This shaft carries a robot's forearm and turns it ±300° in the arm housing. Measure from its rear end.

- **Rear:** a gear wheel with a 140 mm bore centres on the first 21 mm and is held by twelve M10 screws on a 120 mm circle. A 6 mm shim follows, then a 140 × 190 × 32 taper roller bearing at 27 to 59.
- **Front:** a 160 × 220 × 38 taper roller bearing at 415 to 453, pushed forward against the shaft. A 230 mm bore shaft seal runs at 473 to 488.
- **Forearm tube:** it meets the shaft at 490, with a 170 mm spigot 6 long and twelve M12 screws on a 202 mm circle.
- **Housing:** its bore narrows to 148 mm between 135 and 355. The shaft goes in from the front.

Cables need 80 mm clear through the middle. Bending reaches about 4 kNm at the front bearing, and torque peaks at 2,800 Nm. Oil surrounds the shaft.

Bending and torque both act on a shaft that must stay hollow, so I make it a thick tube. Sand-cast ductile iron gives the bore and the flange without boring out a solid bar.

The bore is 98 mm, opening to 132 mm at the front. Between the bearings the outside is 124 mm, which clears the housing by 12 mm all round. There the section modulus is π/32 × (124⁴ − 98⁴) / 124 = 114,000 mm³, so 4 kNm gives at most 35 MPa.

The rear seat is one 140 mm cylinder for both bearing and wheel, ground in one pass. The front bearing stops on a shoulder at 453. The flange is 18 mm thick, and its 230 mm rim is itself the seal's running surface, so no separate sleeve is needed. A recess 7 mm deep takes the tube's spigot.

Lathe and grinder finish only the seats and faces; the middle stays as cast.

The part in FreeCAD (millimetres):

```python
"""Axis 4 shaft."""

import math
import FreeCAD as App
import Part
from FreeCAD import Vector


def polar(radius, angle):
    return (radius * math.cos(math.radians(angle)), radius * math.sin(math.radians(angle)))


def ring(pcd, count, start=0.0):
    return [polar(pcd / 2, start + 360 * k / count) for k in range(count)]


STOCK = 3
BEARING_FIT = 0.01  # oversize of a bearing's seat on the shaft, doubled from 100 mm up: about k5
PITCH = {10: 1.5}
TAP_DRILL = {10: 8.5}
CLEAR = {12: 13.5}
FRONT_BEARING_BORE = 160
REAR_BEARING_BORE = 140
NOSE_SEAL_BORE = 230
SHAFT_REAR = -285
SHAFT_FRONT = 205
WHEEL_HOLES = ring(120, 12, 15)
ROOT_HOLES = ring(202, 12, 15)
FOREARM_SPIGOT = 180


def turned(profile, rounded=False):
    """A profile revolved about Z; its corner sizes are chamfers, or radii on a casting."""
    corners = []
    for before, corner, after in zip(profile[-1:] + profile[:-1], profile, profile[1:] + profile[:1]):
        point = Vector(corner[0], 0, corner[1])
        if len(corner) == 2:
            corners.append([point])
            continue
        size = corner[2]
        back = (Vector(before[0], 0, before[1]) - point).normalize()
        ahead = (Vector(after[0], 0, after[1]) - point).normalize()
        if rounded:
            half = back.getAngle(ahead) / 2
            reach = size / math.tan(half)
            middle = point + (back + ahead).normalize() * (size / math.sin(half) - size)
            corners.append([point + back * reach, middle, point + ahead * reach])
        else:
            corners.append([point + back * size, point + ahead * size])
    edges = []
    for corner, following in zip(corners, corners[1:] + corners[:1]):
        if len(corner) == 3:
            edges.append(Part.Arc(*corner).toShape())
        elif len(corner) == 2:
            edges.append(Part.LineSegment(*corner).toShape())
        edges.append(Part.LineSegment(corner[-1], following[0]).toShape())
    return Part.Face(Part.Wire(edges)).revolve(Vector(0, 0, 0), Vector(0, 0, 1), 360)


def cast_round(profile):
    return turned(profile, rounded=True)


def shaft_fit(bore):
    return bore + BEARING_FIT * (1 if bore < 100 else 2)


def tapped(points, d, depth):
    """Cutters for blind tapped holes that go up from z = 0."""
    core, deep = TAP_DRILL[d] / 2, depth + 2 * PITCH[d]
    tool = turned([(0, -0.5), (d / 2, -0.5), (d / 2, depth), (core, depth), (core, deep), (0, deep + 0.364 * core)])
    return [tool.translated(Vector(x, y, 0)) for x, y in points]


def bolt_holes(points, screw, bottom, top):
    """Cutters for clearance holes through a flange."""
    return [Part.makeCylinder(CLEAR[screw] / 2, top - bottom + 1.5, Vector(x, y, bottom - 1)) for x, y in points]


SHAFT_LENGTH = SHAFT_FRONT - SHAFT_REAR
ROOT_BACK = SHAFT_LENGTH - 18
SHAFT_SKIN = [(0, -STOCK), (73, -STOCK), (73, 64, 3), (62, 80, 10), (62, 385, 10), (83, 410, 3), (83, 447), (93, 450), (93, 464), (118, 469), (118, SHAFT_LENGTH + STOCK), (0, SHAFT_LENGTH + STOCK)]
SHAFT_ROOM = [(0, -30), (49, -30), (49, 395, 20), (66, 425, 20), (66, SHAFT_LENGTH + 30), (0, SHAFT_LENGTH + 30)]
SHAFT_TURNING = [(40, 0), (shaft_fit(REAR_BEARING_BORE) / 2, 0, 1), (shaft_fit(REAR_BEARING_BORE) / 2, 76), (shaft_fit(FRONT_BEARING_BORE) / 2, 380), (shaft_fit(FRONT_BEARING_BORE) / 2, 453), (90, 453), (90, ROOT_BACK), (NOSE_SEAL_BORE / 2, ROOT_BACK, 1),
                 (NOSE_SEAL_BORE / 2, SHAFT_LENGTH, 1), (FOREARM_SPIGOT / 2 - 5, SHAFT_LENGTH, 1), (FOREARM_SPIGOT / 2 - 5, SHAFT_LENGTH - 7), (40, SHAFT_LENGTH - 7)]
SHAFT_CUTS = tapped(WHEEL_HOLES, 10, 24) + bolt_holes(ROOT_HOLES, 12, ROOT_BACK, SHAFT_LENGTH)

part = cast_round(SHAFT_SKIN)
part = part.cut(cast_round(SHAFT_ROOM))
part = part.common(turned(SHAFT_TURNING))
part = part.cut(SHAFT_CUTS)

result = part
Part.show(result)
```
